- Joins a drone's motor unit to the end of its arm, and carries a lamp and, on some arms, a spray nozzle.
- Datum: x = 0 at the motor's shaft, outward; z = 0 on the arm's axis.
- Arm: 30 mm tube from inboard, ending at x = 24, with side holes for M3 screws at x = −4 and 10.
- Motor unit: flat base at z = 17, 72 mm round with a 42 mm wide tail reaching inboard to x = −72; four M3 screws at (±21, ±21); two 3 mm dowels at 31.5 mm radius, ±25° from x. Its leads need a 19 mm hole at x = −20.
- Lamp: 30 mm spigot and board, entering 10 mm from the outer end at x = 36; M3 side screws at x = 31.5. This room must stay watertight.
- Nozzle: flat seat at z = −23, M3 screws at (13, 5) and (−9, −5).
- Loads: 117 N upward, 3.5 N m about the shaft.
- 1,800 a year.

Tube, flat seat above and flat seat below all run along the arm, so one hollow extruded section in 6061 holds them: a 35 mm round with a 51 × 3 mm flange on top and an 18 mm wide ear beneath.

It is bored from both ends. The arm's bore is 30.1 mm and stops on a shoulder at x = 24, which sets the motor's distance without measuring. The lamp has its own 30 mm bore.

A 1.5 mm slit through the ear, closed by two M3 screws, clamps the tube. It must not reach the lamp, so the saw cuts from the inboard end only and its curved run-out leaves the bore just past the motor's axis. Four side screws keep the tube from turning or creeping out.

The dowels stand 26.6 mm apart and take the motor's torque as a couple, 3.5 / 0.0266 = 130 N each, so the screws in their clearance holes need not. The flange is rounded to 76 mm to follow the motor unit.

CAD program (CadQuery, mm):

```python
"""Motor mount."""

import math
import cadquery as cq

Y = cq.Vector(0, 1, 0)
Z = cq.Vector(0, 0, 1)
PITCH = {3: 0.5, 4: 0.7, 5: 0.8}
M3_CLEAR = 3.4
LEAD_IN = 0.5
DOWEL_PRESS = 2.98


def polar(r, angle):
    return r * math.cos(math.radians(angle)), r * math.sin(math.radians(angle))


TUBE_D = 30
CLAMP_SEAT = TUBE_D + 0.1
STOP_BORE = 27
SLIT = 1.5
MOUNT_FROM, MOUNT_TO, MOUNT_D, MOUNT_W, MOUNT_TOP, MOUNT_FLANGE = -36, 36, 35, 36, 17, (51, 3)
EAR_W, EAR_DROP, PINCH_XS, PINCH_DROP = 18, 23, (-30, -18), 19.3
TUBE_END, LAMP_SEAT, PEG_XS, LENS_SCREW_X = 24, 26, (-4, 10), 31.5
MOUNT_IN = [(CLAMP_SEAT / 2 + 0.8, MOUNT_FROM), (CLAMP_SEAT / 2, MOUNT_FROM + 0.8), (CLAMP_SEAT / 2, TUBE_END)]
LAMP_IN = [(TUBE_D / 2 + LEAD_IN, MOUNT_TO), (TUBE_D / 2, MOUNT_TO - LEAD_IN), (TUBE_D / 2, LAMP_SEAT)]
SAW_D, SAW_REACH = 50, 1 - TUBE_D / 2  # the slitting saw stops under the motor's axis, so the lamp's room stays shut
LEAD_X, LEAD_HOLE = -20, 19  # passes the XT60 plug
POD_DOWELS = [polar(31.5, s * 25) for s in (-1, 1)]
# Bores: at, along, d, depth, thread (the tapped length)
MOUNT_DOWELS = [((x, y, MOUNT_TOP), -Z, DOWEL_PRESS, 4.5, 0) for x, y in POD_DOWELS]
POD_SCREW, NOZZLE_X, NOZZLE_SCREW = 21, 2, (11, 5)
POD_SCREWS = [(a * POD_SCREW, b * POD_SCREW) for a in (-1, 1) for b in (-1, 1)]
NOZZLE_SCREWS = [(s * NOZZLE_SCREW[0], s * NOZZLE_SCREW[1]) for s in (-1, 1)]
MOUNT_HOLES = ([((x, s * MOUNT_W / 2, 0), Y * -s, 3, 7, 5) for x in (*PEG_XS, LENS_SCREW_X) for s in (-1, 1)]
               + [((x, -EAR_W / 2, -PINCH_DROP), Y, M3_CLEAR, EAR_W / 2 + 0.5, 0) for x in PINCH_XS]
               + [((x, EAR_W / 2, -PINCH_DROP), -Y, 3, 11, EAR_W / 2 + 0.5) for x in PINCH_XS]
               + [((NOZZLE_X + x, y, -EAR_DROP), Z, 3, 6.5, 5) for x, y in NOZZLE_SCREWS])
POD_D = 72


def turned(outside):
    """A solid of revolution about X, under a line of (radius, place along the axis)."""
    points = [(x, r) for r, x in outside] + [(outside[-1][1], 0), (outside[0][1], 0)]
    return cq.Workplane("XZ").polyline(points).close().revolve(360, (0, 0, 0), (1, 0, 0))


def rod(at, along, d, length):
    return cq.Workplane(cq.Plane(origin=at, normal=along)).circle(d / 2).extrude(length)


def drill(body, holes):
    """Plain and tapped holes; a tapped one runs on at its core size."""
    for at, along, d, depth, thread in holes:
        body = body.cut(rod(at, along, d - PITCH[d] if thread else d, depth))
        if thread:
            body = body.cut(rod(at, along, d, thread))
    return body


length = MOUNT_TO - MOUNT_FROM
width, thick = MOUNT_FLANGE

ear = (
    cq.Workplane("XY", origin=(0, 0, -EAR_DROP))
    .box(length, EAR_W, EAR_DROP, centered=(True, True, False))
    .edges("|X")
    .fillet(0.5)
)
flange = cq.Workplane("XY", origin=(0, 0, MOUNT_TOP - thick)).box(length, width, thick, centered=(True, True, False))
above = cq.Workplane("XY", origin=(0, 0, MOUNT_TOP)).box(length, width, thick, centered=(True, True, False))

mount = (
    cq.Workplane("YZ", origin=(MOUNT_FROM, 0, 0))
    .circle(MOUNT_D / 2)
    .extrude(length)
    .union(cq.Workplane("XY").box(length, MOUNT_W, 8))
    .union(ear)
    .union(flange)
    .cut(above)
    .cut(cq.Workplane("YZ", origin=(MOUNT_FROM, 0, 0)).circle(STOP_BORE / 2).extrude(length))
)
for seat in (MOUNT_IN, LAMP_IN):
    mount = mount.cut(turned(seat))

slit = (
    cq.Workplane("XZ")
    .center(MOUNT_FROM, SAW_REACH - SAW_D / 2)
    .slot2D(-2 * MOUNT_FROM + SAW_D, SAW_D)
    .extrude(SLIT / 2, both=True)
)
mount = mount.cut(slit)

flange_trim = (
    cq.Workplane("XY", origin=(0, 0, MOUNT_TOP - thick))
    .rect(2 * POD_D, 2 * POD_D)
    .circle(POD_D / 2 + 2)
    .extrude(thick)
)
mount = mount.cut(flange_trim)

mount = drill(mount, [((x, y, MOUNT_TOP), -Z, M3_CLEAR, 5, 0) for x, y in POD_SCREWS])
mount = drill(mount, [((LEAD_X, 0, MOUNT_TOP), -Z, LEAD_HOLE, 8, 0), *MOUNT_HOLES, *MOUNT_DOWELS])

result = mount
```
